A 200 g battery is strapped to the flat top plate of a quadcopter and must not slide or stand on screw heads; it presses down with up to 22 N. With the board centre as datum and the nose toward −y, the plate is 24.8 mm wide, a little wider at its middle screws, whose heads are 3.8 mm across and 2 mm high at (±10.1, 20). Its windows must stay open. On the centre line, one lies ahead of y −24.7 and one behind y 50; between them are triangles: (±7, −17.8) to (0, −8.2); (±7.2, 17.8) to (0, 7.5); (±7, 21.3) to (0, 31); (±6.5, 46.3) to (0, 37.2). On each side they have corners (8.4, −13.3), (8.4, 14.6), (3.3, 6.8), (3.3, −6) and (8.4, 24.5), (8.4, 44), (2.2, 34.2). Make 500 a year for fitting by the customer.

Grip and height over the screw heads decide this piece. Self-adhesive foam rubber with a non-slip skin grips the battery and needs no fastener. At 3 mm it stands 1 mm above the heads, which leaves something for the strap to squeeze.

It is cut by laser from sheet, windows first, while the sheet still holds the piece steady. The cut puts no side force on the narrow foam ribs.

The two inner triangles and the four side windows repeat those of the plate. At the front and rear the outline is notched in a V instead, so the first and last triangles stay open without a thin strip of foam closing them. The sides run at 12 mm from the centre line, 0.4 mm inside the plate's edge, and swell at the middle screws. There, 4.2 mm holes clear the heads by 0.2 mm all round.

The part in build123d (millimetres):

```python
"""Battery pad."""

from math import radians, sin, tan
from build123d import *

PAD_T = 3
MIDDLE_POST = (10.1, 20)  # the plate's middle screws, one at x and one at -x
LATTICE_WINDOWS = [[(0, 7.5, 2), (7.2, 17.8, 1.2), (0, 17.8, 0)],
                   [(0, 21.3, 0), (7, 21.3, 1.2), (0, 31, 1.2)]]
LATTICE_SIDE_WINDOWS = [[(8.4, -13.3, 1.2), (8.4, 14.6, 1.2), (3.3, 6.8, 3), (3.3, -6, 3)],
                        [(8.4, 24.5, 1.2), (8.4, 44, 1.2), (2.2, 34.2, 2)]]
PAD_EDGE = [(0, -7.5, 2), (7, -17.3, 3), (12, -17.3, 3.4), (12, 16, 3), (13.9, MIDDLE_POST[1], 3.5), (12, 24, 3),
            (12, 49.5, 2), (8.5, 49.5, 1.5), (0, 37, 1.2)]
PAD_HOLE_D = 4.2


def outline(corners):
    """A face through corners (x, y, radius), each rounded by its radius."""
    points = [Vector(x, y) for x, y, _ in corners]
    edges, ends = [], []
    for before, here, after, (_, _, r) in zip(points[-1:] + points, points, points[1:] + points[:1], corners):
        a, b = (before - here).normalized(), (after - here).normalized()
        half = radians(abs(a.get_angle(b))) / 2
        ends.append((here + a * (r / tan(half)), here + b * (r / tan(half))))
        if r:
            edges.append(Edge.make_three_point_arc(ends[-1][0], here + (a + b).normalized() * (r / sin(half) - r), ends[-1][1]))
    edges += [Edge.make_line(p, q) for (_, p), (q, _) in zip(ends, ends[1:] + ends[:1]) if (q - p).length > 1e-6]
    face = Face(Wire(edges))
    return face if face.normal_at().Z > 0 else -face


def flipped(corners):
    return [(-x, y, r) for x, y, r in corners]


def symmetric(half):
    """The whole face of a half outline that starts and ends on the centre line."""
    whole = half + flipped(half[-2:0:-1])
    return outline([c for c in whole if c[0] or c[2]])


def pair(x, y):
    return [(x, y), (-x, y)]


def lattice():
    return [*map(symmetric, LATTICE_WINDOWS), *map(outline, LATTICE_SIDE_WINDOWS), *(outline(flipped(w)) for w in LATTICE_SIDE_WINDOWS)]


with BuildPart() as pad:  # the sheet's fine grain is left smooth
    with BuildSketch():
        add(symmetric(PAD_EDGE))
        add(lattice(), mode=Mode.SUBTRACT)
    extrude(amount=PAD_T)
    with Locations(*pair(*MIDDLE_POST)):
        Hole(PAD_HOLE_D / 2)

result = pad.part
```
